A coil spring pushes the sliding tube of a small vacuum nozzle outward, and this ring passes the spring's force to the tube. Take the face that the spring bears on as the datum, with forward toward the tip. The spring is 3.7 mm outside and 3.2 mm inside, and pushes forward with 0.95 to 1.3 N through 2.5 mm of stroke. The steel tube is 2.5 mm in diameter, with a rib of 2.8 mm from 0.4 to 1.0 mm ahead of the datum. The tip's shoulder begins at 2.1 mm and must stay clear. The ring may not shift on the tube, and the tube's rear is too thick for a close ring to pass. The nozzle is washed and oiled every week or two. Output is 5,000 a year.

A solid ring that fits the 2.5 mm tube cannot pass over the rib, so it is moulded in place around it. Acetal suits the small load and the oil. The plastic closes on both sides of the rib: 0.4 mm behind it, which takes the spring's push, and 0.5 mm in front. At 1.3 N on the rib's 1.25 mm² step the pressure is about 1 MPa.

The outside is 4.3 mm. With the rear edge rounded at 0.25 mm, the flat face still reaches 3.8 mm, so the whole 3.7 mm spring sits on it. The rim, with its rounded edges, takes about 0.8 mm, then a cone falls to 2.8 mm at the front. The ring is 1.5 mm long, which leaves 0.6 mm to the tip's shoulder.

CAD program (CadQuery, mm):

```python
"""Collar."""

import cadquery as cq

NECK_D = 2.5
RIB_D, RIB_W = 2.8, 0.6  # locks the collar against the spring
COLLAR_D = 4.3
COLLAR_L = 1.5
COLLAR_LAND = 0.8
COLLAR_FRONT_D = 2.8
COLLAR_R = 0.25
COLLAR_BACK = 0.4  # plastic behind the rib

collar = (
    cq.Workplane("XZ")
    .polyline([
        (NECK_D / 2, 0), (COLLAR_D / 2, 0), (COLLAR_D / 2, COLLAR_LAND),
        (COLLAR_FRONT_D / 2, COLLAR_L), (NECK_D / 2, COLLAR_L),
    ])
    .close()
    .revolve(360, (0, 0), (0, 1))
    .edges(cq.selectors.RadiusNthSelector(-1))
    .fillet(COLLAR_R)
)

# Room of the plunger's rib
rib = cq.Workplane("XY", origin=(0, 0, COLLAR_BACK)).circle(RIB_D / 2).extrude(RIB_W)

result = collar.cut(rib)
```
